To keep an AC contactor's magnet from chattering, a closed electrical turn round part of each of its two outer poles must delay some of the flux; that makes 600,000 turns a year. Each pole is 14 mm thick and carries half the flux of a coil with 4,550 turns at 220 V. Measured from the pole's face and its outer side, a slot 1.5 mm wide and 1.9 mm deep starts 4 mm in, and the tooth it cuts off has grooves on both flanks, 0.2 mm deep and from 0.6 to 1.9 mm below the face; there is 1.8 mm of room outside the pole and 3.7 mm beyond each end of the stack, and the turn must stay put and clear of the armature through a million blows on the face.

A single turn here sees very little voltage: less than half of 220 / 4,550, or 0.024 V. Any joint would eat into that, so I stamp the ring as one closed loop. Aluminium 1350 conducts well and is soft enough to stake into the pole.

The blank is 1.5 mm thick and drops over the tooth. Coining it to 1.3 mm spreads the two long bars to 1.7 mm. The inner one then fills the 1.5 mm slot, and both press 0.2 mm into the grooves, which lock the ring against the blows. Its top lies 0.6 mm below the pole face, out of the armature's reach.

As staked, the eye is 3.6 x 14.4 mm, with 0.2 mm to spare at each end of the stack. The end bars are 1.5 mm wide. The outer long bar stands 1.5 mm out from the pole, within the 1.8 mm available.

The model, in OpenSCAD:

```openscad
// Shading ring.

$fn = 96;

PLAY = 0.2;
STACK = 14;
RING = 1.5;
RING_SET = 1.3;
RING_POLE = 4;
UNDERCUT = 0.2;

eps = 0.01;

module centred(wide, high, r = 0) {
    offset(r = r)
        square([wide - 2 * r, high - 2 * r], center = true);
}

// The outside and the eye of the shading ring, as staked or as blanked.
module shading_ring(staked) {
    eye = staked ? RING_POLE - 2 * UNDERCUT : RING_POLE + 0.1;
    bar = staked ? RING + UNDERCUT : RING - 0.1;
    thick = staked ? RING_SET : RING;

    difference() {
        linear_extrude(thick)
            centred(STACK + 2 * (PLAY + RING), eye + 2 * bar, 1);
        translate([0, 0, -eps])
            linear_extrude(thick + 2 * eps)
                centred(STACK + 2 * PLAY, eye);
    }
}

staked = true;

shading_ring(staked);
```
